The motor of a benchtop machine hangs 5 mm through the floor. It needs a cover below that keeps fingers and tools out and lets cooling air in.

Datum: motor axis at the floor's underside; x to the right, y to the rear.
- Floor opening: 70 mm round, with a slot 18 mm wide and 90 mm long in y.
- Fixing: two M4 screws from below, at x = -6, y = -72 and 64.
- Room: x from -60 to 49, y from -82 to 74. A 10 mm thick plate borders it on the right, front and rear.
- The bench is 22 mm below the floor; stay 3 mm clear of it.
- Nothing thicker than 2 mm may get in.
- Air openings: 500 mm² or more in total, not facing the bench.
- The shop deburrs its small parts in a tumbler; this one must come out unbent.
- Quantity: 1,000 a year.

I make this as a shallow tray of 1.2 mm DC01 steel, punched flat, bent on a brake, tumbled and powder-coated. The gauge is chosen so that the part survives the tumbler.

The tray is 104 x 122 mm and 18 mm deep. That covers the whole floor opening and leaves 4 mm to the bench. Its end walls turn out into 14 mm lips that lie against the floor, each with a 5 mm hole for its M4 screw.

The air comes through the two long side walls, since the bottom faces the bench. Each wall has 5 staggered rows of 35 holes, 1.6 mm across, so a 2 mm rod can't enter. Together, 350 holes of 2 mm² give about 700 mm² before the powder coat narrows them. The webs between them are at least 1.6 mm, more than the sheet's thickness, which the punch needs. An inside bend radius of only 0.6 mm keeps the lowest row 1.4 mm clear of the bend.

The model, in CadQuery:

```python
"""Guard, the way up it hangs. The origin is the middle of its underside, at x = -6, y = -4, z = -18 from the brief's datum."""

import cadquery as cq

GUARD_W = 104
GUARD_L = 122
GUARD_H = 18
GUARD_LIP = 14
GUARD_T, GUARD_R = 1.2, 0.6  # stiff enough to be tumbled; the tight bends stay clear of the vents
VENT_D, VENT_PITCH, VENT_RISE, VENT_Z, VENT_ROWS, VENT_COLUMNS = 1.6, 3.2, 2.8, 4, 5, 35
GUARD_SCREW, GUARD_WALL_H = (GUARD_L + GUARD_LIP) / 2, GUARD_H - 0.5


def channel(width, height, t, length, r):
    """Sheet of thickness t bent to a U, with inside radii of r."""
    outside = (
        cq.Workplane("XY")
        .box(width, length, height, centered=(True, True, False))
        .edges("|Y and <Z")
        .fillet(r + t)
    )
    inside = (
        cq.Workplane("XY", origin=(0, 0, t))
        .box(width - 2 * t, 2 * length, height, centered=(True, True, False))
        .edges("|Y and <Z")
        .fillet(r)
    )
    return outside.cut(inside)


def vents():
    """(y, z) of the staggered holes in a side wall of the guard."""
    return [((k - VENT_COLUMNS / 2 + 0.25 + row % 2 / 2) * VENT_PITCH, VENT_Z + row * VENT_RISE) for row in range(VENT_ROWS) for k in range(VENT_COLUMNS)]


bend, wall = GUARD_R + GUARD_T, GUARD_L / 2
lip = wall + GUARD_LIP

# floor, end walls and lips
guard = (
    cq.Workplane("YZ")
    .moveTo(0, 0)
    .lineTo(wall - bend, 0)
    .tangentArcPoint((bend, bend))
    .lineTo(wall, GUARD_H - bend)
    .tangentArcPoint((GUARD_R, GUARD_R))
    .lineTo(lip, GUARD_H - GUARD_T)
    .lineTo(lip, GUARD_H)
    .lineTo(wall + GUARD_R, GUARD_H)
    .tangentArcPoint((-bend, -bend))
    .lineTo(wall - GUARD_T, bend)
    .tangentArcPoint((-GUARD_R, -GUARD_R))
    .lineTo(0, GUARD_T)
    .close()
    .extrude(GUARD_W / 2 - bend, both=True)
    .mirror("XZ", union=True)
)
guard = guard.union(channel(GUARD_W, GUARD_WALL_H, GUARD_T, GUARD_L - 2 * bend, GUARD_R))

guard = guard.cut(
    cq.Workplane("YZ", origin=(-GUARD_W, 0, 0))
    .pushPoints(vents())
    .circle(VENT_D / 2)
    .extrude(2 * GUARD_W)
)
guard = guard.cut(
    cq.Workplane("XY")
    .pushPoints([(0, -GUARD_SCREW), (0, GUARD_SCREW)])
    .circle(5 / 2)
    .extrude(2 * GUARD_H)
)

result = guard
```
